- Frames a service opening in the underside of a drone's right wing, and holds its cover.
- Datum: centre of the opening, in mm. The opening is 78 × 68 with corner radii of 8, in a slightly curved skin of 1.1 mm plastic sheet.
- The cover lies flush in the opening and is held by four M3 screws on a rectangle of 64 × 54, each 7 from two edges. It comes off for service many times.
- A servo hangs on the cover. With its mounts it measures 61 × 46 in plan, as a cross with empty corners, and passes through the frame.
- The servo's rod pulls and pushes fore and aft with up to 60 N, about 16 below the skin.
- The frame sits on the inside of the skin. Rain, sun, vibration.
- 40 a year.

The skin alone is too thin to hold a screw, so a ring of 2.6 mm ASA is glued round the opening. It is printed, because it has to follow the wing's curve.

Nine millimetres lie on the skin for the bond, and a lip of 7 reaches inward for the cover to rest on. That leaves 64 × 54 clear, just enough for the servo and its mounts.

The screws sit right where the corners of a plain lip would be, and their holes would break out there. I round the inner corners to a radius of 13 instead, which leaves over 3 mm beside each hole.

Since the cover comes off often, the threads are brass heat-set inserts in 4 mm holes. A boss 8 mm across behind each hole gives it depth. The frame prints with its bonding face up, in fine layers, so that this face follows the skin closely. It then stands on its four bosses, which are 3.4 mm high, so the ring needs support between them.

The model, in FreeCAD:

```python
"""Right servo frame, in the aircraft's axes: x forward, y to the left wing, z up; the bonding face looks down.

The centre of the opening lies at about (-407, -1057, 273.5). Its long side runs forward and 19 degrees outboard.
"""

import math

import FreeCAD as App
import Part
from FreeCAD import Vector

LINES = [
    (0, 779, 349, -633, 270, 100, 130, 38, 14.5, 7, 3.3),
    (45, 722, 347, -631, 271, 99, 127, 38, 18, 7, 3.3),
    (110, 624, 338, -624, 272, 97, 115, 36, 21, 7, 3.3),
    (200, 499, 328, -600, 274, 88, 88, 32, 23, 6, 3.3),
    (300, 356, 320, -548, 278, 76, 58, 29, 20, 4, 3.3),
    (400, 218, 313, -492, 281, 63, 40, 29, 15, 1.5, 3.3),
    (500, 118, 307, -458, 283, 52, 31, 29, 12, 0.5, 2.6),
    (620, 38, 301, -462, 284, 43, 26, 30, 10, 0, 2.4),
    (800, -72, 294, -518, 287, 35, 22, 30, 8, 0, 2.4),
    (1050, -222, 286, -601, 294, 27, 18, 30, 6.5, 0, 2.4),
    (1300, -371, 278, -685, 301, 20, 14, 30, 5, 0, 2.4),
    (1400, -431, 277, -719, 304, 17, 13, 31, 4.4, 0, 2.4),
    (1450, -472, 279, -738, 306, 14, 11, 33, 3.4, 0, 2.4),
    (1480, -517, 283, -753, 308, 11, 9, 35, 2.4, 0, 2.4),
    (1500, -574, 289, -765, 309, 7, 7, 37, 1.6, 0, 2.4),
]
WING_SKIN = 1.1
BOND = 0.1  # glue line
SKY = 490
ELEVON_Y = 990
HINGE_X = -478
HINGE_SWEEP = 19
LINK_Y = 1045
SERVO_BAY = (50, 128, -52, 16, 8, 8)  # in the frame of the hinge
SERVO_FRAME_T = 2.6
SERVO_COVER_SCREWS = [(57, 9), (121, 9), (57, -45), (121, -45)]


def fairing_curves():
    """The rows of both sides, and the second derivatives of the spline through each column."""
    rows = [(-r[0], *r[1:]) for r in LINES[:0:-1]] + LINES
    bend = [[0.0] * len(r) for r in rows]
    for _ in range(40):
        for i, (a, b, c) in enumerate(zip(rows, rows[1:], rows[2:]), 1):
            g, h = b[0] - a[0], c[0] - b[0]
            bend[i] = [(6 * ((r - q) / h - (q - p) / g) - g * m - h * n) / (2 * (g + h)) for p, q, r, m, n in zip(a, b, c, bend[i - 1], bend[i + 1])]
        bend[0], bend[-1] = bend[1], bend[-2]
    return rows, bend


ROWS, BEND = fairing_curves()


def station(y):
    """The row of LINES at any y."""
    i = min(max(sum(r[0] <= y for r in ROWS) - 1, 0), len(ROWS) - 2)
    h = ROWS[i + 1][0] - ROWS[i][0]
    b = (y - ROWS[i][0]) / h
    a = 1 - b
    return [a * p + b * q + ((a**3 - a) * m + (b**3 - b) * n) * h * h / 6 for p, q, m, n in zip(ROWS[i], ROWS[i + 1], BEND[i], BEND[i + 1])][1:]


def contour(y, u):
    """x and z on the section at y. u is 0 at the leading edge, 1 at the trailing edge on top and -1 below."""
    x0, z0, x1, z1, rise, sink, crest, nose, reflex, edge = station(y)
    s, p, t, chord = u * u, crest / 100, rise if u > 0 else sink, x0 - x1
    w = s * (1 - p) / (s * (1 - p) + p * (1 - s))
    q, blunt = 4 * w * (1 - w), nose * p * chord / (2 * t * t * (1 - p))
    half = t * math.copysign(math.sqrt(abs(q * (q + blunt * (1 - q) * (1 - w) ** 2))), q) + s * edge / 2
    return x0 - chord * s, z0 + (z1 - z0) * s - 12 * reflex * s**4 * (1 - s) + math.copysign(1, u) * half


def slopes(y, u):
    """The outward normal (not of unit length), and how x and z change along the span."""
    (xa, za), (xb, zb), (xc, zc), (xd, zd) = contour(y, u + 1e-4), contour(y, u - 1e-4), contour(y + 0.5, u), contour(y - 0.5, u)
    run = math.hypot(xa - xb, za - zb)
    nx, nz, dx, dz = (za - zb) / run, (xb - xa) / run, xc - xd, zc - zd
    return nx, -(nx * dx + nz * dz), nz, dx, dz


def surface(y, u, depth=0.0):
    """The point of the section at y that lies depth under the outer face."""
    x, z = contour(y, u)
    if not depth:
        return Vector(x, y, z)
    nx, ny, nz, dx, dz = slopes(y, u)
    k = depth / math.hypot(1, ny)
    return Vector(x - k * (nx - ny * dx), y, z - k * (nz - ny * dz))


def around(x, y, side, depth=0.0):
    """The u at which the upper (side 1) or lower (-1) face passes x."""
    low, high = 0.0, 1.06
    for _ in range(24):
        u = (low + high) / 2
        low, high = (u, high) if surface(y, side * u, depth).x > x else (low, u)
    return side * u


def spot(x, y, side):
    """A place on the outer face, and the outward normal there."""
    u = around(x, y, side)
    return surface(y, u), Vector(*slopes(y, u)[:3]).normalize()


def steps(a, b, count):
    return [a + (b - a) * k / count for k in range(count + 1)]


def curve(points):
    spline = Part.BSplineCurve()
    spline.interpolate(Points=points, Parameters=[float(k) for k in range(len(points))])
    return spline.toShape()


def arc(y, side, depth, front, back, count):
    """The face at that depth, from x = front to x = back."""
    start = around(front, y, side, depth)
    end = around(back, y, side, depth)
    return curve([surface(y, u, depth) for u in steps(start, end, count)])


def between(a, b):
    a0, a1 = a.valueAt(a.FirstParameter), a.valueAt(a.LastParameter)
    b0, b1 = b.valueAt(b.FirstParameter), b.valueAt(b.LastParameter)
    return Part.Wire([a, Part.makeLine(a1, b1), b, Part.makeLine(b0, a0)])


def layer(ys, side, outer, inner, front, back, count):
    """The solid between two depths under one face, lofted through the sections at ys."""
    return Part.makeLoft([between(arc(y, side, outer, front, back, count), arc(y, side, inner, front, back, count)) for y in ys], True)


def opening(shape, inset=0.0, gusset=0.0):
    """The plan of a hatch, drawn in by inset, standing up through the whole aircraft; gusset widens its corner radii."""
    back, front, right, left, back_r, front_r = shape
    back, front, right, left = back + inset, front - inset, right + inset, left - inset
    prism = Part.makeBox(front - back, left - right, SKY, Vector(back, right, 0))
    for x, radius in ((back, back_r), (front, front_r)):
        corners = [e for e in prism.Edges if e.Length > SKY - 1 and abs(e.CenterOfMass.x - x) < 1e-4]
        prism = prism.makeFillet(radius - inset + gusset, corners)
    return prism


def hinge_x(y):
    return HINGE_X - (y - ELEVON_Y) * math.tan(math.radians(HINGE_SWEEP))


def bay_spot(n, a):
    """The place on the lower face below a point of the linkage's frame."""
    point = LINKAGE.multVec(Vector(n, a, 0))
    return spot(point.x, point.y, -1)


LINKAGE = App.Placement(Vector(hinge_x(LINK_Y), LINK_Y, 0), App.Rotation(Vector(0, 0, 1), HINGE_SWEEP))  # x square to the hinge, y along it


def bay_layer(outer, inner):
    middle = LINKAGE.multVec(Vector(sum(SERVO_BAY[:2]) / 2, sum(SERVO_BAY[2:4]) / 2, 0))
    return layer(steps(middle.y - 64, middle.y + 64, 4), -1, outer, inner, middle.x + 66, middle.x - 66, 6)


def make_left_servo_frame():
    top = WING_SKIN + BOND
    ring = opening(SERVO_BAY, -9).cut(opening(SERVO_BAY, 7, 12))
    frame = bay_layer(top, top + SERVO_FRAME_T).common(ring.transformed(LINKAGE.toMatrix()))
    bosses, holes = [], []
    for at in SERVO_COVER_SCREWS:
        point, normal = bay_spot(*at)
        seat = point - normal * (top + 1)
        bosses.append(Part.makeCylinder(4, 5, seat, -normal))
        holes.append(Part.makeCylinder(2, 20, seat + normal * 10, -normal))  # M3 heat-set inserts
    return frame.fuse(bosses).cut(holes)


piece = make_left_servo_frame()

result = piece.mirror(Vector(0, 0, 0), Vector(0, 1, 0))
Part.show(result)
```
